The weighing lever of a precision balance needs end stops, and a lamp and photodiode that see where it stands. One part on the front of the cell's frame does both.

Datum: the 1.2 mm aperture that crosses the lever from side to side, x = 0, z = 0, 4 mm in front of the frame's face. The lever there is 6.5 mm wide and 5 mm high, and passes through the part. Let it move 0.4 mm up and down. The frame has M3 threads at x = ±31.5, z = -10.5 and -19.5.

Lamp (3 mm) and photodiode (4.7 mm) face each other along the aperture's axis. Each is 4 mm long with a flange behind. Their leads run forward at x = ±14 to a circuit board on the same screws. The photodiode's can is live at up to 12 V; the frame is earthed.

The lever is out of balance by 22.5 N at 2 mm from its pivot, so in a 20 g knock it strikes, 99 mm away, with 20 x 22.5 x 2 / 99 = 9 N. 3,000 a year.

Stops and optics both have to line up with the lever, so I put them in one plate. It is laser-cut from 6061-T6. The window and the four screw holes are then machined in one set-up, because the 0.4 mm gaps depend on their distance. That alone does not secure them: the 3.4 mm holes let the plate sit 0.2 mm high or low on its M3 screws, which would make the gaps 0.2 and 0.6 mm. So in assembly the plate is slid, before the screws are tightened, until the lever moves equally far up and down from level. The circuit board on the same screws hides the gaps, so a dial gauge measures this from above, on the lever's tip between plate and board.

The window is 12 x 5.8 mm. Its 2.4 mm corners leave 7.2 mm of flat above and below, wider than the lever, so the lever lands on flats.

A tower 21 mm wide surrounds the window, and the leads pass about 3 mm outside it. Bores of 3.1 and 4.8 mm enter from its sides, drilled in a jig. The wall there is 4.5 mm thick, so the 4 mm optics end short of the window and cannot touch the lever.

Plate 7.94 mm thick puts the bores at mid-thickness, level with the aperture, and leaves 1.6 mm beside the larger one. A 6.35 mm plate would leave 0.8 mm.

Bores included, the plate is anodised 20 micrometres thick, which insulates the live can from the frame.

The model, in build123d:

```python
"""Stop plate. Its window stops the lever both ways.

Here y is up and z runs forward from the frame's face; the lever's aperture is at x = 0, y = 39.5, z = 3.97.
"""

from build123d import *

GUIDE_FRONT = (31.5, -81.5)
SIDE_X = GUIDE_FRONT[0]
FRAME_Y = -92
BEAM_Z = (37, 42)
STOP_GAP = 0.4
STOP_T = 7.94
STOP_W = 21
STOP_WINDOW = 12
LAMP_D = 3
EYE_D = 4.7
APERTURE = (FRAME_Y - STOP_T / 2, sum(BEAM_Z) / 2)
CELL_BOARD_SCREWS = [(s * SIDE_X, z) for z in (20, 29) for s in (-1, 1)]


def outline(corners):
    """A face from corners (x, y) or (x, y, radius)."""
    with BuildSketch(mode=Mode.PRIVATE) as sketch:
        with BuildLine():
            Polyline([c[:2] for c in corners], close=True)
        make_face()
        for c in corners:
            if len(c) > 2 and c[2]:
                fillet(sketch.vertices().sort_by_distance((c[0], c[1], 0))[0], c[2])
    face = sketch.face()
    return face if face.normal_at().Z > 0 else -face


def both_sides(half):
    """The corners of a right half, followed by their mirror images."""
    return half + [(-c[0], *c[1:]) for c in reversed(half) if c[0]]


def rounded(width, depth, radius, at=(0, 0)):
    with BuildSketch(mode=Mode.PRIVATE) as sketch:
        with Locations(at):
            RectangleRounded(width, depth, radius)
    return sketch.face()


def between(x, y, radius=1):
    return rounded(x[1] - x[0], y[1] - y[0], radius, (sum(x) / 2, sum(y) / 2))


STOP_Z = (BEAM_Z[0] - STOP_GAP, BEAM_Z[1] + STOP_GAP)
STOP_BORES = [((s * STOP_W / 2, APERTURE[1], STOP_T / 2), (s, 0, 0), d + 0.1, STOP_W / 2 - 3) for s, d in ((1, LAMP_D), (-1, EYE_D))]


def stop_blank():
    (x, low), high, tower = CELL_BOARD_SCREWS[1], CELL_BOARD_SCREWS[3][1], STOP_W / 2
    return outline(both_sides([(x + 4.5, low - 4.5, 2), (x + 4.5, high + 4.5, 2), (tower, high + 4.5, 2), (tower, STOP_Z[1] + 4, 2)]))


with BuildPart() as plate:
    with BuildSketch():
        add(stop_blank())
        add(between((-STOP_WINDOW / 2, STOP_WINDOW / 2), STOP_Z, 2.4), mode=Mode.SUBTRACT)
        with Locations(CELL_BOARD_SCREWS):
            Circle(3.4 / 2, mode=Mode.SUBTRACT)
    extrude(amount=STOP_T)
    for at, normal, d, depth in STOP_BORES:
        with Locations(Plane(at, z_dir=normal)):
            Hole(d / 2, depth)

result = plate.part
```
